This part carries the free roller at the end of a bag conveyor and is what the belt is tensioned by. It does not turn.

From the conveyor's middle, outward on each side: a ball bearing of 12 mm bore between 65 and 75 mm; the conveyor's side wall between 78.5 and 80, with a level slot 12.3 mm high in which the part slides; a push-on clip washer for a 12 mm shaft against the wall's outside, 2 mm thick; and an M5 tension screw at 92, lying level and square to the part, which draws it along the slot. The flange that the screw bears on ends at 99.

The belt pulls with 200 N in all. For a belt change the part must come out sideways by hand, through both bearings. Wiped daily; 1,500 a year.

Sliding out by hand decides the fit. I grind the axle to 11.98 mm, just under the bearings' bore, with no shoulder larger than that anywhere. Stainless 303 turns and taps well and stands the wiping at the exposed ends.

The full diameter runs to 84 mm from the middle, past the side wall and the clip washer. A 45° cone then leads down to 10 mm, which guides the clip onto the 12 mm part. The ends stop at 99, level with the flange's edge. An M5 thread goes across each end at 92 for the tension screw.

Each side carries 100 N. From the bearing's middle at 70 to the screw at 92 is 22 mm, so the moment is 2,200 Nmm. On a 12 mm round, with a modulus of 170 mm³, that is 13 MPa. At the start of the 10 mm neck it is about 7 MPa.

The model, in OpenSCAD:

```openscad
// Tail axle.

$fn = 96;

SHAFT = 12;
SLIP_SHAFT = SHAFT - 0.02;  // slides through a bearing by hand
BED_W = 160;
BED_Y = BED_W / 2;
TENSION_Y = 92;
AXLE_END = 10;

// A solid of revolution about z from [diameter, z] corners.
module turned(profile) {
    rotate_extrude()
        polygon([for (p = profile) [p[0] / 2, p[1]]]);
}

module axle_blank(d) {
    shoulder = BED_Y + 5;
    end = TENSION_Y + 7;
    half = [
        [d, shoulder - (d - AXLE_END) / 2],
        [AXLE_END, shoulder],
        [AXLE_END, end - 1],
        [AXLE_END - 2, end],
        [0, end]
    ];
    turned(concat(
        half,
        [for (i = [len(half) - 1 : -1 : 0]) [half[i][0], -half[i][1]]]
    ));
}

module cross_holes() {
    for (z = [-TENSION_Y, TENSION_Y])
        translate([0, 0, z])
            rotate([0, 90, 0])
                cylinder(d = 5, h = 2 * SHAFT, center = true);
}

module axle() {
    difference() {
        axle_blank(SLIP_SHAFT);
        cross_holes();
    }
}

axle();
```
